The last gear of a robot arm's shoulder turns the arm and is also its far bearing. Put z = 0 at the middle of the gear housing. A pinion 10.55 mm off the axis drives it at 19:7. The pinion has 7 teeth, module 0.8, 20 degrees, shift +0.5 and a 7.5 mm tip circle, from z = −3 to 6.2. The 16.7 mm wheel that turns with it passes under this gear and ends at z = −3.

The housing's cover, z = 6.4 to 10, has an 11.3 mm bore. From outside, a square key of 5.8 mm with ribs to 6.02 mm reaches in to z = 5.8, and a 2.2 mm tapping screw on to z = 1. From the other side comes the motor pin's end, 3.6 mm across, as far as z = 0; its shoulder is at z = −2.6. Torque is 0.19 N m at worst. Make 50 a year.

The ratio asks for 19 teeth, with a shift of −0.1 for the given centres. At a pitch radius of 7.6 mm, 190 N mm makes a tooth force of 25 N. I use the width there is, 8.3 mm from z = −2.2 to 6.1, which brings the root to about 12 MPa with a form factor of 0.31. Solid PLA will do for that.

An 11 mm hub runs on through the cover to z = 10 as the bearing. A 6 mm square socket, 4.2 mm deep, takes the key. Its corners are rounded to 1 mm and leave 1.7 mm of hub outside them, below the lead-in at the mouth. Beyond the socket, a 1.7 mm pilot takes the screw's thread. From the other face, a 3.9 mm bore steadies the motor pin.

It prints with the teeth on the bed and the hub upright, so that the journal is round.

The model, in CadQuery:

```python
"""Output gear."""

import math
import cadquery as cq

RUN = 0.3  # running clearance of a journal, on its diameter
END_PLAY = 0.4
SIDE_PLAY = 0.5  # with RUN, the gap to the wheel that turns with the pinion
EDGE_BREAK = 0.3
BEAM = 20
TRAIN_MODULE, TRAIN_BACKLASH, TRAIN_CLEARANCE, TRAIN_ROOT_R = 0.8, 0.2, 0.15, 0.4
PINION_TIP_D = 7.5
WHEEL_TEETH, WHEEL_SHIFT, WHEEL_TIP_D = 19, -0.1, 16.7
TRAIN_CENTRES = 10.55  # drawn close, since the load parts the gears by their journals' play
ROOM_WALL, GEAR_COVER_T = 3, 3.6  # of the gear housing, at its near and its far end
ROOM_FROM, ROOM_TO = ROOM_WALL - BEAM / 2, BEAM / 2 - GEAR_COVER_T
WHEEL_FACE = 3.8  # of the first stage; the second takes the rest of the room
WHEEL_TO = ROOM_FROM + END_PLAY / 2 + WHEEL_FACE
OUTPUT_FROM = WHEEL_TO + SIDE_PLAY + RUN
HUB_D = 11  # the journal, which runs in the housing's cover
SPIGOT_D, SPIGOT_L = 3.6, 2.6  # the pin's end, which runs in the output gear
KEY_END = 6
KEY_END_L = 4.2
KEY_CORNER_R = 1
KEY_PILOT_D = 1.7
GEAR_PRESSURE = 20


def gear_flank(module, teeth, tip, backlash, shift=0.0):
    """The involute flank of a tooth along +x, as (radius, angle) from the base circle to the radius tip."""
    alpha, pitch_d = math.radians(GEAR_PRESSURE), module * teeth
    base = pitch_d / 2 * math.cos(alpha)
    half = (module * (math.pi / 2 + 2 * shift * math.tan(alpha)) - backlash / 2) / pitch_d + math.tan(alpha) - alpha
    flank = []
    for k in range(6):
        r = base + (tip - base) * k / 5
        roll = math.acos(base / r)
        flank.append((r, half - math.tan(roll) + roll))
    return flank


def train_gear(teeth, shift, tip_d, mate_tip_d, width):
    """A gear of the shoulder, with a tooth along +y."""
    root = TRAIN_CENTRES - mate_tip_d / 2 - TRAIN_CLEARANCE
    flank = gear_flank(TRAIN_MODULE, teeth, tip_d / 2, TRAIN_BACKLASH, shift)
    half, pitch = flank[0][1], 2 * math.pi / teeth

    def polar(r, angle):
        return (r * math.cos(angle), r * math.sin(angle))

    gear = cq.Workplane("XY").moveTo(*polar(root, math.pi / 2 - half))
    for k in range(teeth):
        middle = math.pi / 2 + k * pitch
        rise = [polar(r, middle - angle) for r, angle in flank]
        fall = [polar(r, middle + angle) for r, angle in reversed(flank)]
        gear = (
            gear.lineTo(*rise[0])
            .spline(rise[1:], includeCurrent=True)
            .lineTo(*fall[0])
            .spline(fall[1:], includeCurrent=True)
            .lineTo(*polar(root, middle + half))
            .threePointArc(polar(root, middle + pitch / 2), polar(root, middle + pitch - half))
        )
    return (
        gear.close()
        .extrude(width)
        .edges("|Z")
        .filter(lambda e: abs(math.hypot(e.Center().x, e.Center().y) - root) < 0.01)
        .fillet(TRAIN_ROOT_R)
    )


def square_socket(side, depth, lead_in):
    """Cut from z = 0 along z, for a square of the shoulder key, which is pressed in on its ribs. It stands on a corner, as the key does."""
    square = cq.Sketch().rect(side, side, angle=45).vertices().fillet(KEY_CORNER_R)
    mouth = cq.Sketch().rect(side + 2 * lead_in, side + 2 * lead_in, angle=45).vertices().fillet(KEY_CORNER_R + lead_in)
    lead = cq.Workplane("XY").placeSketch(mouth, square.moved(cq.Location((0, 0, lead_in)))).loft(ruled=True)
    return cq.Workplane("XY").placeSketch(square).extrude(depth).union(lead)


# keyed to the upper arm; its hub is the shoulder's far journal, and its bore carries the stepper pin's end
wheel = train_gear(WHEEL_TEETH, WHEEL_SHIFT, WHEEL_TIP_D, PINION_TIP_D, ROOM_TO - RUN - OUTPUT_FROM)
hub = cq.Workplane("XY").circle(HUB_D / 2).extrude(BEAM / 2).faces(">Z").edges().chamfer(EDGE_BREAK)

wide, narrow, floor = (SPIGOT_D + RUN) / 2, KEY_PILOT_D / 2, OUTPUT_FROM + SPIGOT_L
bore = (
    cq.Workplane("XZ")
    .polyline([
        (0, OUTPUT_FROM),
        (wide + EDGE_BREAK, OUTPUT_FROM),
        (wide, OUTPUT_FROM + EDGE_BREAK),
        (wide, floor),
        (narrow, floor + wide - narrow),
        (narrow, BEAM / 2),
        (0, BEAM / 2),
    ])
    .close()
    .revolve(360, (0, 0, 0), (0, 1, 0))
)
socket = (
    square_socket(KEY_END, KEY_END_L, EDGE_BREAK)
    .rotate((0, 0, 0), (1, 0, 0), 180)
    .translate((0, 0, BEAM / 2))
)

result = wheel.translate((0, 0, OUTPUT_FROM)).union(hub).cut(bore).cut(socket)
```
